- Job: closes the rear of a tall bookcase cabinet and keeps it from leaning sideways. The cabinet is pushed with 300 N at its top.
- Datum: middle of the width, level with the lowest floor; x across, z up.
- Sides: inner faces at x = ±434. A recess 12 wide and 6 deep runs up each rear edge, from z = −16 to 1,636.
- Top: underside at z = 1,636. Its recess is 12 high and 6 deep, but ends at x = ±440 with 3 mm corner radii; beyond that it is solid.
- Bottom board, 16 thick: centred on z = −8.
- Shelves, 16 thick: z = 405, 818, 1,231, on both sides of an upright at x = 0, also 16 thick. The rear edges of the bottom board, shelves and upright lie level with the floor of the recesses, 6 short of the sides' rear edges.
- All these boards swell about 3 mm in depth over a year, but hardly in width or height.
- The inside face is seen in the open compartments.
- Wanted: 300 a year.

Leaning is resisted by a sheet held all round. Veneered plywood, 6 thick, fills the recess, is stiff in its own plane and looks right from inside. It is fixed to board edges that hardly change in length, so the seasons don't strain it.

The sheet is 891 wide and leaves 0.5 mm of play at each side. Above z = 1,635.5 it narrows to 868, because the top is solid at its ends. The notches' inner corners have the router's 3 mm radius.

There are 56 countersunk holes for 3 mm screws: 36 round the rim, the rest into the upright and shelves. Rim screws are at most 150 apart along the sides, so 300 N over about 870 mm puts 52 N on each. They stand 6.5 mm from the sheet's side and upper edges, which is close, but the recess allows little more.

The part in FreeCAD (millimetres):

```python
"""Back. Its upper corners are notched round the ends of the top"""

import FreeCAD as App
import Part
from FreeCAD import Vector

WIDTH = 900
HEIGHT = 1800
BASE_H = 132
PANEL = 16
ROWS = 4
CUTTER_R = 3  # left by the router in the notches' inner corners
LEFT, RIGHT = -1, 1
INNER_X = WIDTH / 2 - PANEL
FLOOR_Z = BASE_H + PANEL
INNER_H = HEIGHT - PANEL - FLOOR_Z
SIDE_H, BOTTOM_Z = INNER_H + PANEL, -PANEL / 2
ROW_PITCH = SIDE_H / ROWS
CUBBY_H = ROW_PITCH - PANEL
CUBBY_X = (INNER_X + PANEL / 2) / 2
ROW_Z = [row * ROW_PITCH + CUBBY_H / 2 for row in range(ROWS)]  # middles of the cubbies, above their lowest floor
SHELF_Z = [row * ROW_PITCH - PANEL / 2 for row in range(1, ROWS)]
PLY = 6
REBATE, BACK_PLAY = 12, 0.5
LAP = REBATE - BACK_PLAY
BACK_SCREW_IN = 5  # from the inner faces of the sides and the top
RIM_SCREWS, GRID_SCREWS = [-150, 0, 150], [-100, 100]  # from the middle of a cubby's edge: round the carcass, and inside it
RIM_X = [hand * CUBBY_X + step for hand in (LEFT, RIGHT) for step in RIM_SCREWS]
RIM_Z, GRID_Z = ([z + step for z in ROW_Z for step in steps] for steps in (RIM_SCREWS, GRID_SCREWS))
BACK_SCREW = (3, 20)
SCREW_PLAY = 0.5

BACK_SCREWS = ([(hand * (INNER_X + BACK_SCREW_IN), z) for hand in (LEFT, RIGHT) for z in RIM_Z]
               + [(x, z) for x in RIM_X for z in (BOTTOM_Z, INNER_H + BACK_SCREW_IN)] + [(0, z) for z in GRID_Z]
               + [(hand * CUBBY_X + x, z) for hand in (LEFT, RIGHT) for x in GRID_SCREWS for z in SHELF_Z])

EDGE_X = INNER_X + LAP
LOW_Z, NOTCH_Z, TOP_Z = BACK_PLAY - PANEL, INNER_H - BACK_PLAY, INNER_H + LAP

outline = Part.makePolygon([
    Vector(-EDGE_X, 0, LOW_Z),
    Vector(EDGE_X, 0, LOW_Z),
    Vector(EDGE_X, 0, NOTCH_Z),
    Vector(INNER_X, 0, NOTCH_Z),
    Vector(INNER_X, 0, TOP_Z),
    Vector(-INNER_X, 0, TOP_Z),
    Vector(-INNER_X, 0, NOTCH_Z),
    Vector(-EDGE_X, 0, NOTCH_Z),
    Vector(-EDGE_X, 0, LOW_Z),
])
panel = Part.Face(outline).extrude(Vector(0, PLY, 0))
notch_corners = [
    edge for edge in panel.Edges
    if all(abs(abs(v.X) - INNER_X) < 1e-4 and abs(v.Z - NOTCH_Z) < 1e-4 for v in edge.Vertexes)
]
panel = panel.makeFillet(CUTTER_R, notch_corners)

# countersunk from the rear face
head_r = BACK_SCREW[0]
hole = Part.makeCylinder((BACK_SCREW[0] + SCREW_PLAY) / 2, PLY, Vector(0, 0, 0), Vector(0, 1, 0))
sink = Part.makeCone(0, head_r, head_r, Vector(0, PLY - head_r, 0), Vector(0, 1, 0))
drill = hole.fuse(sink)

result = panel.cut([drill.translated(Vector(x, 0, z)) for x, z in BACK_SCREWS])
Part.show(result)
```
